- Job: a bright skin that reflects the sun's heat from the front dome of a solid rocket motor with a laminated case.
- Datum: the dome's centre, on the motor's axis. The dome is a sphere of 226 mm radius.
- A round boss of 75 mm radius stands in the middle of the dome and must stay bare.
- The motor's cylindrical skirt surrounds the dome, with an inside radius of 226.5 mm.
- Cover the dome at least from 80 to 205 mm radius. The cap is bonded to it over its whole face.
- It sees vacuum and full sun, and carries no load but its own weight at 15 g.
- One is needed a year.

The cap has to lie close on a sphere, and flat foil would wrinkle there. Soft 1050 aluminium (temper O) is spun over a copy of the dome, which gives the double curve in one piece without a seam. Half-hard sheet would split or buckle, since the rim shrinks by 18% on its way from the flat blank, from 258 to 212 mm radius. The finish is a polish, since reflecting is the whole job.

The sheet is 0.4 mm thick. Its area is 2π × 0.226 × 0.134 = 0.19 m², so it weighs about 0.2 kg.

The inner edge is at 77 mm radius, 2 mm clear of the boss. The outer edge stops at 212 mm, which leaves 14 mm to the skirt, so the cap can be lowered in and pressed down without catching.

CAD program (build123d, mm):

```python
"""Foil cap. Z runs forward along the motor's axis; the dome's centre lies at z = -274."""

from functools import cache
from math import acos, cos, degrees, radians, sin
from build123d import *

DOME_R, DOME_CENTRE = 226, -274
FOIL_T = 0.4
FOIL_CAP_RADII = (77, 212)


def polar(r, azimuth, *z):
    return (r * cos(radians(azimuth)), r * sin(radians(azimuth)), *z)


def outline(points, plane=Plane.XY):
    """A closed sketch through (u, v) corners; (u, v, radius) is rounded."""
    with BuildSketch(plane) as sketch:
        corners = [p[:2] for p in points]
        area = sum(a[0] * b[1] - b[0] * a[1] for a, b in zip(corners, corners[1:] + corners[:1]))
        Polygon(*(corners if area > 0 else corners[::-1]), align=None)
        for point in points:
            if len(point) == 3:
                fillet(sketch.vertices().sort_by_distance((*point[:2], 0))[0], point[2])
    return sketch.sketch


def sector(r, start, end):
    """Corners of a wedge that covers a circle of radius r between two azimuths."""
    return [(0, 0), *(polar(1.5 * r, start + (end - start) * k / 4) for k in range(5))]


FOIL_CAP_ANGLES = [degrees(acos(r / DOME_R)) for r in FOIL_CAP_RADII]


@cache
def make_foil_cap():
    with BuildPart() as cap:
        with BuildSketch(Plane.XZ):
            with Locations((0, DOME_CENTRE)):
                Circle(DOME_R + FOIL_T)
                Circle(DOME_R, mode=Mode.SUBTRACT)
                add(outline(sector(DOME_R, *FOIL_CAP_ANGLES)), mode=Mode.INTERSECT)
        revolve(axis=Axis.Z)
    return cap.part


result = make_foil_cap()
```
